On a robot vacuum's left side, this housing holds a wheel's gear train and is also the trailing arm that lets the wheel drop 22 mm. Zero is the pivot, which is the motor's axis, and the motor's front face, with outward positive (mm): the motor is 24.4 in diameter with two M3 holes 17 apart, one above the other; gear axes follow 18, 36 and 54 behind, the first two on 2 mm pins, the last gear with a 4.8 stub; the largest gears are 29.6 across, and a flat cover closes the train at 14 and holds the pins' outer ends. The chassis bears the arm in a 28.7 bore from −4 to −2 and, by an 8 mm trunnion on the cover, in an 8.3 bore from 19 to 21, a spring pulls 10 N at 21.3 above the pivot and 12.5 out, a stop for the dropped wheel stands 7 behind and 27 to 31.8 above the pivot, from 12.6 out, a switch's plunger 6 behind, 28.9 above and 7.1 out senses the drop, and the wheel, centred 25 out, carries 5.5 N. Dusty rooms; 100,000 yearly.

Making the housing itself the arm saves a separate lever and its bearing. I mould it in ABS, which holds gear centres well at these small loads. The tray is 14 mm deep with a 2 mm floor and 1.7 mm walls, and its 17.3 mm end radius leaves over 0.6 mm round the largest gears.

A sleeve of 28.4 mm round the motor turns in the chassis bore with 0.3 mm of play, so motor and pivot share one axis and the gears never change distance. Bosses in the floor take the two pins as a press fit, and a 5 mm hole takes the last gear's stub.

The spring's horn is 3 mm thick and about 10 mm wide. At its root the pull bends it by 10 × 4 = 40 N·mm, which is under 1 MPa, so it won't creep. A rib beside it reaches 30 mm up and meets the stop. Three ears take the cover's screws. The whole part draws along the pivot without slides.

The model, in build123d:

```python
"""Left gear case, with x back from the pivot, y up and z outward."""

import math
from build123d import *

WALL = 2
DRAFT = 0.6  # upright walls lean by this much
ROOT_R = 0.5
PILOT_D = 2.3
CLEAR_D = 3.2
SMALL_BOSS_D = 5
SMALL_PILOT_D = 1.7
LEAD_IN = 0.3  # chamfer at the mouth of pilots, pin holes and seats
PIN_PRESS_D = 1.97
MODULE = 0.6
PINION_TEETH = 12
GEAR_TEETH = 48
STAGE = MODULE * (PINION_TEETH + GEAR_TEETH) / 2
ARM = 3 * STAGE
GEAR_LEVELS = (2.6, 6.3, 10.1)
CASE_R, CASE_H = 17.3, 14
CASE_EARS = [(-7.3, 18.2), (-7.3, -18.2), (ARM + 19.6, 0)]
MOTOR_D = 24.4
MOTOR_PITCH = 17
SLEEVE_D = 28.4
HORN_HOLE_Y, HORN_TOP_Y, HORN_BACK_X, HORN_T = 21.3, 30, -6.3, 3
PLANES = {"z": (Plane.XY, 1), "y": (Plane.XZ, -1), "x": (Plane.YZ, 1)}


def outline(*corners):
    """A sketch through corners (u, v) or (u, v, radius)."""
    face = Face(Wire.make_polygon([c[:2] for c in corners]))
    for u, v, radius in (c for c in corners if len(c) > 2 and c[2]):
        face = face.fillet_2d(radius, [face.vertices().sort_by_distance((u, v, 0))[0]])
    return face


def rect(u0, u1, v0, v1, radius=0):
    return outline((u0, v0, radius), (u1, v0, radius), (u1, v1, radius), (u0, v1, radius))


def disc(d):
    return Face(Wire.make_circle(d / 2))


def stadium(u0, u1, width):
    r = width / 2
    return Face(Wire([Edge.make_line((u0, -r), (u1, -r)), Edge.make_three_point_arc((u1, -r), (u1 + r, 0), (u1, r)),
                      Edge.make_line((u1, r), (u0, r)), Edge.make_three_point_arc((u0, r), (u0 - r, 0), (u0, -r))]))


def prism(sketch, start, end, along="z", draft=DRAFT, at=(0, 0)):
    """The sketch (x, y along z; x, z along y; y, z along x), extruded from start to end."""
    plane, sign = PLANES[along]
    start, end = sign * start, sign * end
    solid = Solid.extrude(Pos(*at, start) * sketch, (0, 0, end - start))
    if draft:
        sides = [f for f in solid.faces() if abs(f.normal_at().Z) < 0.5]
        solid = solid.draft(sides, Plane((0, 0, start), z_dir=(0, 0, end - start)), draft)
    return plane.location * solid


def pad(sketch, start, end, along="z", draft=DRAFT, at=((0, 0),), mode=Mode.ADD):
    add([prism(sketch, start, end, along, draft, place) for place in at], mode=mode)


def pocket(sketch, start, end, along="z", draft=DRAFT, at=((0, 0),)):
    pad(sketch, start, end, along, draft, at, Mode.SUBTRACT)


def hole(d, start, end, along="z", at=((0, 0),)):
    pocket(disc(d), start, end, along, 0, at)


def cone(d, mouth, end, along="z", size=LEAD_IN, at=(0, 0)):
    """What a chamfer takes from the mouth of a hole of that diameter."""
    return prism(disc(d + 2 * size), mouth, mouth + math.copysign(size + 0.1, end - mouth), along, 45, at)


def lead_in(d, mouth, end, along="z", at=((0, 0),), size=LEAD_IN):
    add([cone(d, mouth, end, along, size, place) for place in at], mode=Mode.SUBTRACT)


def pilot(at, mouth, end, along="z", d=PILOT_D):
    """Cored holes for thread-forming screws."""
    pocket(disc(d), mouth, end, along, at=at)
    lead_in(d, mouth, end, along, at)


def inside_corners(part, where=lambda box: True):
    """The sharp inside edges of a part, as far as their bounding boxes are where asked."""
    first, found = {}, []
    for face in part.faces():
        for edge in face.edges():
            if first.setdefault(edge, face) is not face and where(edge.bounding_box()):
                middle = edge @ 0.5
                if face.normal_at(middle).cross(edge % 0.5).dot(first[edge].normal_at(middle)) > 0.7:
                    found.append(edge)
    return found


def level(z):
    """For inside_corners: those that lie at that height."""
    return lambda box: abs(box.min.Z - z) + abs(box.max.Z - z) < 0.01


side = -1

rim = CASE_H
with BuildPart() as case:
    pad(stadium(0, ARM, 2 * CASE_R), rim, 0)
    pad(disc(SMALL_BOSS_D + 0.4), rim, 4, at=CASE_EARS)
    pad(rect(HORN_BACK_X - 2.2, HORN_BACK_X, 20, HORN_TOP_Y), rim, 0)  # meets the stop and presses the switch when the wheel has dropped
    pad(outline((-7, 14), (6, 14), (3.3, 17.5), (3.3, HORN_HOLE_Y + 3.6, 2.5), (-7, HORN_HOLE_Y + 3.6)), rim, rim - HORN_T, draft=0)
    pocket(stadium(0, ARM, 2 * CASE_R - 3.4), rim, WALL)
    hole(2.6, rim - HORN_T, rim, at=[(0, HORN_HOLE_Y)])  # for the spring's hook
    pilot(CASE_EARS, rim, 5.5, d=SMALL_PILOT_D)
    pad(disc(SLEEVE_D + 3), 0, -1.4, draft=0)
    pad(disc(SLEEVE_D), 0, -6)
    pocket(disc(MOTOR_D + 0.4), -6, 0)
    lead_in(MOTOR_D + 0.4, -6, 0, size=0.5)
    hole(9, 0, WALL)  # the pinion passes
    hole(CLEAR_D, 0, WALL, at=[(0, MOTOR_PITCH / 2), (0, -MOTOR_PITCH / 2)])
    for k in (1, 2):
        pad(disc(5), WALL, GEAR_LEVELS[k - 1] - 0.1, at=[(k * STAGE, 0)])
        hole(PIN_PRESS_D, rim, 1, at=[(k * STAGE, 0)])
        lead_in(PIN_PRESS_D, GEAR_LEVELS[k - 1] - 0.1, 0, at=[(k * STAGE, 0)])
    fillet(inside_corners(case.part, lambda box: level(WALL)(box) and box.size.X > CASE_R / 2), ROOT_R)
    hole(5, 0, WALL, at=[(ARM, 0)])
    lead_in(5, WALL, 0, at=[(ARM, 0)])
    if side > 0:
        mirror(about=Plane.XZ, mode=Mode.REPLACE)

result = case.part
```
